Users of an outdoor charging box delay the start of charging with this push key. It works a small switch on the board below and must keep rain out of its own opening.
- Datum: top of the circuit board, z = 0, on the key's axis.
- Switch: 6 x 6 mm body, button top at z = 5, travel 0.25 mm, 1.6 N.
- Cover: flat underside at z = 6.4, with an 11.6 mm hole. Outer face at z = 9.4.
- Room: a neighbouring opening in the cover comes within 9.3 mm of the axis.
- Feel: 1.5 to 5 N in all, and it returns by itself. The switch must not be pressed at rest.
- Temperature -25 to +40 °C, wet hands, sunlight.
- Quantity: 20,000 a year.

One piece must be button, spring and seal, so I press it in silicone, which stays soft in the cold.

The button is 11 mm across, 0.3 mm clear of the hole all round, and its top is at z = 10.5, 1.1 mm proud before fitting. A conical web 0.5 mm thick carries it and returns it. The web springs from a foot ring between radii 7 and 9 mm, which clears the switch and stays inside the 9.3 mm limit.

On the foot stands a lip, 1 mm wide at the top, that reaches z = 7.2. The cover presses it down by 0.8 mm to z = 6.4, and that makes the seal. The squeeze also lowers the button, so I leave 1 mm free over the switch as moulded and expect about half to remain. The switch itself takes 1.6 N. What the web adds is to be measured on first samples.

Two grooves cross the underside of the foot from inside to outside, opposite each other, 1 mm wide and 0.5 mm deep. Without them, web, foot and board shut in about 0.6 cm³ of air. A stroke of 0.75 mm squeezes it by some 14%, which adds about 1.8 N and leaves the web only 1.6 N of the 5 N allowed. With them, the web may take 3.4 N. They open into the dry box, and the lip still keeps the rain out.

The box is sealed too. At -25 °C its air, shut in at 20 °C, shrinks by 15% and draws the button toward the switch with up to 1.8 N, more than the 1.6 N that works the switch. So I ask the designer of the box's base for a 3 mm hole in its side wall, clear of live parts, with a vent membrane glued over it inside. That lets air through and keeps water out.

The part in OpenSCAD (millimetres):

```openscad
// Green key. A silicone button on a conical web, drawn free; its foot ring seals between board and cover. z = 0 is the board's top.

$fn = 96;

PANEL_T = 0.5;
PANEL_Z = 59.5;
PAD_Z = 57;
KEY_D = 11;
KEY_PROUD = 1.1;
KEY_GAP = 1;
KEY_SQUEEZE = 0.8;
BOARD_T = 1.6;
SWITCH_H = 5;
CONTROL_Z = 49;
CONTROL_TOP = CONTROL_Z + BOARD_T;
KEY_ROUND = 0.6;
VENT_W = 1;    // grooves under the foot, which let the air out into the box
VENT_H = 0.5;

pad = PAD_Z - CONTROL_TOP;
under = SWITCH_H + KEY_GAP;
top = PANEL_Z + PANEL_T + KEY_PROUD - CONTROL_TOP;

module key() {
    difference() {
        rotate_extrude()
            polygon(concat(
                // foot and web
                [[0, under], [5, under], [7, under - 2.5], [7, 0], [9, 0], [9, pad],
                 [8.7, pad + KEY_SQUEEZE], [7.7, pad + KEY_SQUEEZE], [7.4, pad],
                 [7.4, under - 1.7], [7, under - 1.7], [KEY_D / 2, under + 0.2]],
                // rounded top edge
                [for (a = [0 : 7.5 : 90])
                    [KEY_D / 2 - KEY_ROUND + KEY_ROUND * cos(a), top - KEY_ROUND + KEY_ROUND * sin(a)]],
                [[0, top]]
            ));
        // one bar across the foot cuts both vent grooves
        cube([20, VENT_W, 2 * VENT_H], center = true);
    }
}

key();
```
